The mouth of a robot's load compartment needs a face that closes the gap between its 1 mm stainless liner and the tube frame around it, and gives the door seal something flat to press on. Take the middle of the liner's inside floor edge as datum: the liner's mouth is 402 mm wide and 600 high, the frame's front reaches 231 to each side and 630 up, hinge brackets start at 231, and a cover lies 97 below. The foam seal is 8 mm wide and 432 x 618 over its outside; whatever shows below the mouth when the doors open must be closed off too. It is wiped with disinfectant daily, and 300 a year are made.

Daily disinfectant and a stainless liner to join point to 304 sheet. One flat frame, cut by laser from 1.5 mm, has no corner joints where dirt could sit. Flanges folded out of the liner would leave four.

- The opening is 402 x 600, flush with the liner's inner faces, so the two can be welded along the edge and ground smooth.
- Outside it is 458 wide. That leaves a land of 28 at each side, with the seal 7 mm in from the opening, and stays 2 mm clear of the hinge brackets.
- The top edge ends 2 mm below the top of the frame.
- At the bottom it runs 93 below the opening, to 4 mm above the cover. That hides the frame when the doors are open.

The outer corners have a radius of 5 and the inner ones 3, so that a cloth doesn't catch.

The part in FreeCAD (millimetres):

```python
"""Jamb.

x = 0 is the middle of the mouth, and y is the height above the ground: the liner's inside floor edge lies at y = 329.
The back, against the frame, is at z = 0; the face for the seal is at z = -1.5.
"""

import FreeCAD as App
import Part
from FreeCAD import Vector

WALL = 3
SLOT_TOP = 229
TOP_Z, TOP_T = 300, 3
TUBE = 25
FRAME_IN = 206
FRAME_TOP = 959
FRAME_Z = TOP_Z + TOP_T
FRAME_OUT = FRAME_IN + TUBE
LINER_GAP = 4
LINER_T = 1
LINER_HALF = FRAME_IN - LINER_GAP
LINER_Z = (FRAME_Z + TUBE, FRAME_TOP - TUBE - LINER_GAP)
JAMB_T = 1.5


def rounded_plate(width, height, y, radius):
    """A plate with rounded corners, centred on x = 0, with its low edge at y and its back at z = 0."""
    plate = Part.makeBox(width, height, JAMB_T, Vector(-width / 2, y, -JAMB_T))
    corners = [e for e in plate.Edges if e.BoundBox.ZLength > JAMB_T / 2]
    return plate.makeFillet(radius, corners)


outer = rounded_plate(2 * FRAME_OUT - 4, FRAME_TOP - SLOT_TOP - WALL - 6, SLOT_TOP + WALL + 4, 5)
mouth = rounded_plate(2 * (LINER_HALF - LINER_T), LINER_Z[1] - LINER_Z[0] - 2 * LINER_T, LINER_Z[0] + LINER_T, 3)
jamb = outer.cut(mouth)

result = jamb
Part.show(result)
```
